Four long screws hold a servo motor's rear bracket, body and front flange together. Lengths run from the seat under the head.
- Recess in the bracket: 5.8 across, 2.5 deep; a flat gasket lies over it, so nothing may stand out
- Clearance holes and channels of 3.4 all the way to the flange
- M3 thread in the cast aluminium flange: starts at 72.5, full to 78.8, drilled to 79.7
- Working load up to 380 N on one screw, from bearing load and thrust, besides the tightening load
- Driven from the head's end
- 200,000 a year

At 200,000 a year a plain long screw is headed from wire and its thread rolled, here in 23MnB4, then plated. Nothing is cut away.

The length is 78 mm. That puts 5.5 mm of thread into the aluminium, 1.8 times the diameter, and stops 0.8 mm short of the last full thread. The working load of 380 N over 5 mm² is 76 MPa, so the tightening load governs.

The head is 5.5 mm across and 2.4 mm high, which leaves it 0.1 mm below the gasket's face. A 2 mm hexagon socket, 1.3 mm deep, drives it, since there is no room for a key round the outside. The shank stays at the 2.7 mm blank diameter from which the M3 thread is rolled, and so runs freely in the 3.4 mm channels. Only the last 12 mm is threaded.

The model, in CadQuery:

```python
"""Tie screw."""

import math

import cadquery as cq

M3 = 3
M3_HEAD_H = 2.4
TIE_L = 78
M3_BLANK = 2.7
LONG_HEAD_D = 5.5
LONG_THREAD_L = 12
LONG_KEY = 2
LONG_KEY_DEPTH = 1.3
EDGE = 0.3

length = TIE_L

head = (
    cq.Workplane("XY")
    .circle(LONG_HEAD_D / 2)
    .extrude(M3_HEAD_H)
    .faces(">Z")
    .edges()
    .fillet(M3_HEAD_H / 2)
)
blank = cq.Workplane("XY").circle(M3_BLANK / 2).extrude(-length)
thread = (
    cq.Workplane("XY", origin=(0, 0, -length))
    .circle(M3 / 2)
    .extrude(LONG_THREAD_L)
)
key = (
    cq.Workplane("XY", origin=(0, 0, M3_HEAD_H))
    .polygon(6, LONG_KEY / math.cos(math.pi / 6))
    .extrude(-LONG_KEY_DEPTH)
)

screw = (
    head.union(blank)
    .union(thread)
    .faces("<Z")
    .edges()
    .chamfer(EDGE)
    .cut(key)
)

result = screw
```
